A fibre cassette is held in its panel by two push-pin latches, one in each ear. This is the sprung outer piece, and a plunger works inside it.

All heights are from the ear's front face, outwards positive.

- Ear: steel 1.2 mm thick with a 5.6 mm hole, plus 0.07 mm of coating on each surface. The grommet stays in it for good.
- Panel: directly behind the ear, 1.5 mm thick, hole 6.4 mm. The open latch must pass it freely; the closed one must draw the ear tight.
- Plunger: 3.5 mm stem, 3 mm of travel inwards. Its shoulder stops at +4.2. Between -6.3 and -5.7 it is 1.96 mm thick when pulled out and 3.2 mm when pushed in, after a crest of 3.5 mm.
- An adapter begins 6.6 mm from the hole's axis, and the ear ends at 6 mm.

The worst pull on one latch is 51 N. Yearly need: 8,000.

Four legs have to spread by 0.6 mm a side at their tips, again and again, so they need length and a tough plastic. I mould the grommet in PA6. Its head stands on two feet, and the legs start 3 mm above the ear. That makes them 9.3 mm long without reaching further behind the panel. I estimate 2.4% strain latched, 4% over the crest, and release at about 50 N: no margin. All need testing.

Shut, the legs measure 6.2 mm and pass the 6.4 mm hole. Lugs at their tips leave a 2 mm opening for the plunger's neck. When the stem spreads them, a flank at 19 degrees bears on the rear edge of the panel's hole and pulls the ear tight.

Barbs 5.9 mm across keep the grommet in the ear. Slits 1.3 mm wide let the legs close through that smaller hole. Two slides pass between the feet and form the neck and waist.

The part in CadQuery (millimetres):

```python
"""Latch grommet. A head on two feet, and four legs: barbs snap behind the ear, lugs ride on the plunger, flanks clamp the panel."""

import cadquery as cq

SHEET = 1.2
DRAFT = 0.5  # on the mouldings
EAR_HOLE = 5.6
PANEL_BACK = -SHEET - 1.5
STEM_D = 3.5
LUG_D = 2
LUG_L = 0.6
NECK_D, BORE_D, BARB_D, BARB_Z = EAR_HOLE - 0.4, STEM_D + 0.2, EAR_HOLE + 0.3, -SHEET - 0.2  # latched, the barbs stay clear of the panel
WAIST_D, FLANK_L = 5.5, 1  # the flank straddles the panel's back: it spreads onto the hole's edge and draws the ear tight
GROMMET_D, GROMMET_TOP, LEG_ROOT, FEET_GAP = 8.4, 4.2, 3, 6.6
LEG_D, LEG_TIP, LEG_SLIT, LEG_NOSE = 6.2, -6.3, 1.3, 1.6


def turned(profile):
    """A profile of (radius, z), revolved about z."""
    return cq.Workplane("XZ").polyline(profile).close().revolve(360, (0, 0), (0, 1))


bore, lug, neck, barb, waist, leg = (d / 2 for d in (BORE_D, LUG_D, NECK_D, BARB_D, WAIST_D, LEG_D))

head = (
    cq.Workplane("XY")
    .circle(GROMMET_D / 2)
    .extrude(GROMMET_TOP)
    .cut(cq.Workplane("XY").rect(GROMMET_D, FEET_GAP).extrude(LEG_ROOT))
)
legs = turned([(0, LEG_ROOT), (neck, LEG_ROOT), (neck, BARB_Z + 0.15), (neck + 0.15, BARB_Z), (barb, BARB_Z), (barb, BARB_Z - 0.2),
               (waist, PANEL_BACK + FLANK_L / 2), (leg, PANEL_BACK - FLANK_L / 2), (leg, LEG_TIP + LEG_NOSE), (leg - 0.9, LEG_TIP), (0, LEG_TIP)])
hollow = turned([(0, LEG_TIP), (lug, LEG_TIP), (lug, LEG_TIP + LUG_L), (bore - 0.09, LEG_TIP + LUG_L + 1.2), (bore, GROMMET_TOP), (0, GROMMET_TOP)])
slit = (
    cq.Workplane("XY", origin=(0, 0, LEG_TIP))
    .rect(LEG_SLIT, FEET_GAP - 0.1)
    .extrude(LEG_ROOT - LEG_TIP, taper=DRAFT)
)

result = (
    head.union(legs)
    .cut(hollow)
    .cut(slit)
    .cut(slit.rotate((0, 0, 0), (0, 0, 1), 90))
)
```
